A mobile camera base carries an enclosed power supply on its steel floor. The supply's only threads are in its underside, and the floor below cannot be reached once the base is built. A carrier is needed so that the supply can be changed from above.

Datum: the middle of the supply, on the floor's top face.

- Supply: 225 × 124 × 41 mm, 1.1 kg, with four M4 threads, 6 mm deep, at ±75 mm along and ±25 mm across.
- Floor: flat, with two M5 threads at ±125 mm on the long centre line.
- A tray of circuit boards hangs 61 mm above the floor; leave at least 12 mm of air over the supply.
- Dry studio, gentle starts and stops.
- 40 a year.

The supply has to be screwed on from below first, and the pair then fastened from above. A flat plate does both. It is laser cut from 3.42 mm mild steel, S235, and zinc plated.

Four M4 countersinks on the underside sink the heads flush, so the plate lies flat on the floor. Each cone is 2.2 mm deep and leaves 1.2 mm of straight hole under it. An M4 × 8 screw then reaches 4.6 mm into the supply, short of the 6 mm thread's end.

The plate is 270 mm long, so an ear stands out beyond each end of the supply. The floor threads lie 12.5 mm clear of its case, which leaves room for a key. The ear holes are 6.5 mm for M5 and forgive 0.75 mm either way. The width is only 74 mm, 12 mm past the supply's threads. Above the supply 16.6 mm of air remains.

CAD program (build123d, mm):

```python
"""Supply plate. Lets the power supply be changed from above."""

from build123d import *

X = Vector(1, 0, 0)
Z = Vector(0, 0, 1)
O = Vector(0, 0, 0)
CUT = Mode.SUBTRACT
BOTH = (-1, 1)
CLEAR = {3: 3.4, 4: 4.5, 5: 5.5, 6: 6.6, 8: 9, 10: 11}
SUPPLY_HOLE = (75, 25)
SUPPLY_PLATE_T = 3.42
SUPPLY_EAR = 125


def four(x, y, z=0, about=O):
    return [Vector(a * x, b * y, z) + about for a in BOTH for b in BOTH]


def on(at, along=Z, x=None):
    """The place whose z axis points that way."""
    return Plane(origin=at, x_dir=x, z_dir=along).location


def span(size):
    return size if isinstance(size, tuple) else (-size, size)


def outline(plane, points, r=0):
    with BuildSketch(plane) as sketch:
        Polygon(*points, align=None)
        if r:
            fillet(sketch.vertices(), r)
    return sketch.sketch


def prism(plane, points, amount, r=0, mode=Mode.ADD):
    extrude(outline(plane, points, r), amount=amount, dir=plane.z_dir, mode=mode)


def block(x, y, z, r=0, mode=Mode.ADD):
    """A block between limits; one number is a half size."""
    (x0, x1), (y0, y1), (z0, z1) = span(x), span(y), span(z)
    prism(Plane.XY.offset(z0), [(x0, y0), (x1, y0), (x1, y1), (x0, y1)], z1 - z0, r, mode)


def rod(d, length, at=O, along=Z, mode=Mode.ADD):
    with Locations(*[on(p, along) for p in (at if isinstance(at, list) else [at])]):
        Cylinder(d / 2, length, align=(Align.CENTER, Align.CENTER, Align.MIN), mode=mode)


def bore(points, along, profile):
    tool = Solid.revolve(outline(Plane.XZ, profile).face(), 360, Axis.Z)
    add([on(p, along) * tool for p in points], mode=CUT)


def drill(points, along, d, depth):
    rod(d, depth, list(points), along, CUT)


def countersink(points, along, m, depth):
    wide, r = 1.12 * m, CLEAR[m] / 2
    bore(points, along, [(0, 0), (wide, 0), (r, wide - r), (r, depth), (0, depth)])


with BuildPart() as plate:
    block(SUPPLY_EAR + 10, SUPPLY_HOLE[1] + 12, (0, SUPPLY_PLATE_T), 5)
    drill([X * s * SUPPLY_EAR for s in BOTH], Z, 6.5, SUPPLY_PLATE_T)
    countersink(four(*SUPPLY_HOLE), Z, 4, SUPPLY_PLATE_T)

result = plate.part
```
